A roll cage stands on a U-shaped frame of tube 50 mm high. This part carries both front castors inside the frame's nose and ties its two legs together there.

- Datum: centreline and inner face of the nose. The legs' inner faces start 204 mm off centre and spread rearward at 7.5°; the inner corners have a radius of 37.5 mm.
- Castor axes: 172 mm off centre, 33 mm behind the datum.
- Each castor has a 62 mm round head, an M12 stem 25 mm long and a nut 14.4 mm high. Its head seats 5 mm above the frame's underside.
- Load: 1.6 kN on each castor, up to 42 mm off its axis, in any direction.
- Nothing may rise above the frame's top.
- Used in wet yards; water must not collect.
- 3,000 a year.

The castors need a flat seat that is held on all sides, and the legs need a cross member. One folded plate does both. It is laser cut from 6 mm S235, folded on a press brake, welded to the frame and hot-dip galvanised with it.

The floor fills the nose, with its sides at the legs' taper and its front corners rounded to 37.5 mm to follow the bend. Its rear edge turns up 45 mm, flush with the frame's top, and this flange stiffens the floor against the 1,600 x 0.042 = 67 N m from each castor. The inside bend radius is 8 mm.

The stem holes are 13 mm. At 6 mm thick, the plate leaves 19 mm of stem for the 14.4 mm nut. The flange would turn the floor into a tray, so two 10 mm holes, 90 mm off centre, drain water and molten zinc.

The model, in OpenSCAD:

```openscad
// Castor plate. The inner face of the nose is at y = -391, the rear is toward +y, and the castors seat at z = 0.

$fn = 96;

SIDES = [-1, 1]; // left, right
drain_d = 10;
frame_w = 25;
frame_h = 50;
frame_bend = 50;
frame_low = 150;
frame_top = frame_low + frame_h;
// the legs spread right to their ends, so nested cages don't wedge
nose_y = -416;
tail_y = 411;
leg_x = 322;
taper = 7.5;
castor_h = 155;
castor_x = 172;
castor_y = -358;
castor_hole = 13; // hole for the M12 castor stem
floor_t = 6;
floor_bend = 8;
flange_y = -288;
floor_drain_x = 90;
eps = 0.01;

// Middle of the A-frame's spreading leg at y.
function frame_x(y) = leg_x - (tail_y - y) * tan(taper);

floor_end = flange_y - floor_t - floor_bend;
leg_half = norm([1, tan(taper)]) * frame_w / 2;
floor_half = frame_x(floor_end) - leg_half;

module castor_plate_floor() {
    front = nose_y + frame_w;
    corner_r = frame_bend - frame_w / 2;
    corner_y = front + corner_r;
    corner_x = frame_x(corner_y) - leg_half - corner_r / cos(taper);

    linear_extrude(floor_t)
        difference() {
            hull() {
                polygon([[-floor_half, floor_end], [0, corner_y], [floor_half, floor_end]]);
                for (s = SIDES)
                    translate([s * corner_x, corner_y])
                        circle(r = corner_r);
            }
            for (s = SIDES) {
                translate([s * castor_x, castor_y])
                    circle(d = castor_hole);
                translate([s * floor_drain_x, castor_y])
                    circle(d = drain_d);
            }
        }
}

// A square bend that starts at x = 0 along +x and turns to +y; reach is from the outer face.
module flange_section(t, r, reach) {
    outer = r + t;
    step = 360 / $fn;
    polygon(concat(
        [[-eps, 0]], // laps into the floor
        [for (a = [-90 : step : 0]) [outer * cos(a), outer + outer * sin(a)]],
        [[outer, reach], [r, reach]],
        [for (a = [0 : -step : -90]) [r * cos(a), outer + r * sin(a)]],
        [[-eps, t]]
    ));
}

// the flange is the front cross member
module flange() {
    translate([0, floor_end, 0])
        rotate([90, 0, 90])
            linear_extrude(2 * floor_half, center = true)
                flange_section(floor_t, floor_bend, frame_top - castor_h);
}

union() {
    castor_plate_floor();
    flange();
}
```
